Three linear stages move a pipetting head. In each, a saddle joins the rail carriage and the lead screw's nut to the bracket outside.

Datum: the carriage's top, centre; x along the travel, motor at −x, in mm. The carriage has M4 threads at (±10, ±22.5), 4.2 deep. The screw's axis is at z = 8. The nut's barrel is 12.5 across and 26 long; its flange, on the motor side, is 3.5 thick with M3 holes 19 apart.

The channel's walls stand at y = ±27. A fixed lid covers y = ±17 from z = 18 to 20.5 over the whole travel; the bracket runs above it. At the motor's end the saddle is the stop, not the nut. An 8 × 5 magnet at x = 25, z = 5.5 faces left on one stage, right on another.

Worst load: 330 N upward at x = 27, 139 to one side. Brackets come off and must return exactly. 600 a year.

The lid closes the middle of the channel, so the saddle comes out beside it on two wings. Each is 8 mm wide in a 10 mm gap and rises to z = 23, 2.5 mm above the lid. The middle stays 1.5 mm below the lid.

The bracket's M4 threads, at y = ±22, are nearly in line with the carriage's screws at ±22.5, so the pull hardly bends the wings sideways. With 46 N m of roll and 9 N m of pitch, the bracket's worst screw takes 46 / 0.044 / 2 + 9 / 0.048 / 2 + 330 / 4 = about 700 N. Its thread is 10 mm deep. The carriage's screws are only 20 mm apart along x, and the worst takes about 820 N.

Two horns reach 8 mm past the nut's seat. Flange and screw heads take 6.5 mm, so the horns strike first. A 13 mm bore takes the nut's barrel.

Reamed holes hold two 5 mm dowels tightly, and the bracket returns on to them. Magnet pockets on both sides let one piece serve all three stages. It is milled aluminium, anodised.

The part in build123d (millimetres):

```python
"""Saddle. Here z starts at the stage's underside, 23 mm below the carriage's top."""

from build123d import *

UP = (0, 0, 1)
DOWN = (0, 0, -1)
REAR = (-1, 0, 0)
RIGHT = (0, 1, 0)
LEFT = (0, -1, 0)
BELOW = (Align.CENTER, Align.CENTER, Align.MAX)
PITCH = {2: 0.4, 2.5: 0.45, 3: 0.5, 4: 0.7, 5: 0.8, 8: 1.25}
CLEAR = {2: 2.4, 2.5: 2.9, 3: 3.4, 4: 4.5, 5: 5.5}


def grid(xs, ys, zs):
    return [(x, y, z) for x in xs for y in ys for z in zs]


def both(size, middle=0):
    return middle - size, middle + size


STAGE_H = 41
SCREW_Z = 31
RAIL_Z = 7
SADDLE_L, SADDLE_W, SADDLE_LOW, SADDLE_TOP, SADDLE_GRIP, HORN, WING = 62, 52, RAIL_Z + 16, 46, 6.3, 8, 8
SADDLE_HOME = SADDLE_L / 2 + HORN
SADDLE_TAPS = grid(both(24), both(22), [SADDLE_TOP])
DOWELS = grid([0], both(22), [SADDLE_TOP])
DOWEL_D = 5
DOWEL_TIGHT = DOWEL_D - 0.02
CARRIAGE_TAPS = grid(both(10), both(22.5), [SADDLE_LOW])
NUT_PITCH = 19
NUT_TAPS = grid([-SADDLE_L / 2], both(NUT_PITCH / 2), [SCREW_Z])
FLAGS, FLAG_D, FLAG_H = grid([25], both(SADDLE_W / 2), [28.5]), 8, 5  # on two of the three stages a magnet in one of these pockets works a sensor outside the channel


def on(point, axis=UP):
    return Location(Plane(point, z_dir=axis))


def block(xs, ys, zs, mode=Mode.ADD):
    with Locations((min(xs), min(ys), min(zs))):
        Box(abs(xs[1] - xs[0]), abs(ys[1] - ys[0]), abs(zs[1] - zs[0]), align=Align.MIN, mode=mode)


def patch(xs, ys, r=3, grown=0, mode=Mode.ADD):
    with Locations((sum(xs) / 2, sum(ys) / 2)):
        RectangleRounded(xs[1] - xs[0] + 2 * grown, ys[1] - ys[0] + 2 * grown, r, mode=mode)


def holes(points, d, depth, face=UP):
    """Holes sunk from points on a face that looks the given way."""
    with Locations(*[on(p, face) for p in points]):
        Cylinder(d / 2, depth, align=BELOW, mode=Mode.SUBTRACT)


def tapped(points, size, depth, face=UP):
    holes(points, size, depth, face)
    holes(points, size - PITCH[size], depth + 3 * PITCH[size], face)


inner, top = SADDLE_W / 2 - WING, STAGE_H - 1.5
with BuildPart() as saddle:
    with BuildSketch(Plane.XY.offset(SADDLE_LOW)):
        patch((-SADDLE_HOME, SADDLE_L / 2), both(SADDLE_W / 2), 1)
        patch((-SADDLE_L, -SADDLE_L / 2), both(inner), 5.5, mode=Mode.SUBTRACT)  # the horns meet the motor plate before the nut does
    extrude(amount=SADDLE_TOP - SADDLE_LOW)
    block(both(SADDLE_L), both(inner), (top, SADDLE_TOP), Mode.SUBTRACT)
    with BuildSketch(Plane.XY.offset(SADDLE_LOW + SADDLE_GRIP)):  # for the heads of the carriage's screws
        for x, y, _ in CARRIAGE_TAPS:
            patch(both(4, x), both(8.5, y), 3.9)
    extrude(amount=SADDLE_TOP, mode=Mode.SUBTRACT)
    holes(CARRIAGE_TAPS, CLEAR[4], SADDLE_GRIP, DOWN)
    tapped(SADDLE_TAPS, 4, 10)
    holes(DOWELS, DOWEL_TIGHT, SADDLE_TOP - SADDLE_LOW)
    holes([(-SADDLE_L / 2, 0, SCREW_Z)], 13, SADDLE_L, REAR)
    tapped(NUT_TAPS, 3, 8, REAR)
    for flag, face in zip(FLAGS, (LEFT, RIGHT)):
        holes([flag], FLAG_D + 0.1, FLAG_H, face)

result = saddle.part
```
